In the belly of a home robot, an oval black panel, 181 × 265 mm and 3 mm thick, lies flush in an opening 0.25 mm larger all round in a 3 mm ABS cover, and this part seats it from behind. Taking the oval's centre as datum, a display of 133 × 173 × 4 mm sits 4 mm up, on 1.5 mm tape against a metal bracket directly behind this part, and must stay clear of the panel; the bracket has M3 nuts at ±72 and ±55 mm. A 21 mm sensor dome looks out 111.5 mm below and a 7 mm lens 105 mm above, each on a small board with screw holes 28 mm apart. Indoor use, 200 a year, with only light pushes on the panel.

Apart from four countersinks, all features run straight through, so the frame is a flat piece of ABS sheet cut on a CNC router. ABS also bonds well to the ABS cover. A laser won't do: it melts and chars ABS this thick, and the fumes contain hydrogen cyanide. A 3 mm cutter leaves radii of 1.5 mm in the corners of the display's pocket, which a square display would foul by 0.3 mm, so these four corners are filed square.

Its thickness is 6 mm: tape and display take 5.5 mm, which keeps the panel 0.5 mm off the display. The outline is 3 mm larger than the panel all round. That laps 2.75 mm behind the cover's edge for the glue, and the rest of the front face seats the panel flush.

The display's pocket has 0.25 mm of play on each side. The sensor and lens holes have the same gap, with 1.7 mm pilot holes beside them for 2.2 mm tapping screws.

Four countersunk M3 screws go through from the front into the bracket. Their heads lie flush, so the panel covers them and still sits flat. Pilot holes and countersinks are drilled in a jig.

The part in CadQuery (millimetres):

```python
"""Display frame. Glued behind the front shell's rim: seat of the oval panel, pocket of the display."""

import math
import cadquery as cq


def corners(x, y, about=(0, 0)):
    return [(about[0] + i * x, about[1] + j * y) for i in (1, -1) for j in (1, -1)]


CLEAR = {2.2: 2.5, 2.9: 3.2, 3: 3.4, 3.5: 4, 4: 4.5, 5: 5.5}  # clearance holes
PILOT = {2.2: 1.7, 2.9: 2.3, 3.5: 2.8}  # pilot holes of tapping screws
COUNTERSINK = 6.8  # for M3
SEAM = 0.25  # gap round a cover
OVAL, OVAL_FULL = (90.5, 132.5), (2.3, 2.5)  # half axes; fullness above and below
SCREEN_UP = 4
LENS_D = 7
LENS_AT = 105
PIR_D, PIR_AT, PIR_PITCH = 21, -111.5, 14
DISPLAY, FRAME_T, FRAME_LAP = (133, 173, 4), 6, 3  # 7.5 inch 3:4 module, whose active area is 114 x 152
FRAME_SCREWS = corners(72, 55)


def arch(half, deep, full, draft=0, spans=16):
    """Evenly spaced points on half a superellipse, from +x over +y to -x; its sides lean in by draft."""
    turns = [k * math.pi / 400 for k in range(401)]
    rise = [deep * math.sin(t) ** (2 / full) if 0 < k < 400 else 0 for k, t in enumerate(turns)]
    fine = [cq.Vector((half - math.tan(math.radians(draft)) * r) * math.copysign(abs(math.cos(t)) ** (2 / full), math.cos(t)), r) for t, r in zip(turns, rise)]
    run = [0]
    for a, b in zip(fine, fine[1:]):
        run.append(run[-1] + (b - a).Length)
    spots = [(sum(r <= s for r in run) - 1, s) for s in (run[-1] * k / spans for k in range(1, spans))]
    return [fine[0], *(fine[i] + (fine[i + 1] - fine[i]) * ((s - run[i]) / (run[i + 1] - run[i])) for i, s in spots), fine[-1]]


def oval(grow=0):
    points = [p * way for way, full in zip((1, -1), OVAL_FULL) for p in arch(OVAL[0] + grow, OVAL[1] + grow, full)[:-1]]
    return cq.Workplane("XY").spline(points, periodic=True, makeWire=True)


pocket = (
    cq.Workplane("XY")
    .center(0, SCREEN_UP)
    .rect(DISPLAY[0] + 2 * SEAM, DISPLAY[1] + 2 * SEAM)
    .extrude(FRAME_T)
)
part = oval(FRAME_LAP).extrude(FRAME_T).cut(pocket)

for at, d in ((PIR_AT, PIR_D), (LENS_AT, LENS_D)):
    part = (
        part.faces(">Z")
        .workplane(origin=(0, 0, FRAME_T))
        .pushPoints([(0, at)])
        .hole(d + 2 * SEAM)
        .pushPoints([(PIR_PITCH, at), (-PIR_PITCH, at)])
        .hole(PILOT[2.2])
    )

part = (
    part.faces(">Z")
    .workplane(origin=(0, 0, FRAME_T))
    .pushPoints(FRAME_SCREWS)
    .cskHole(CLEAR[3], COUNTERSINK, 90)
)

result = part
```
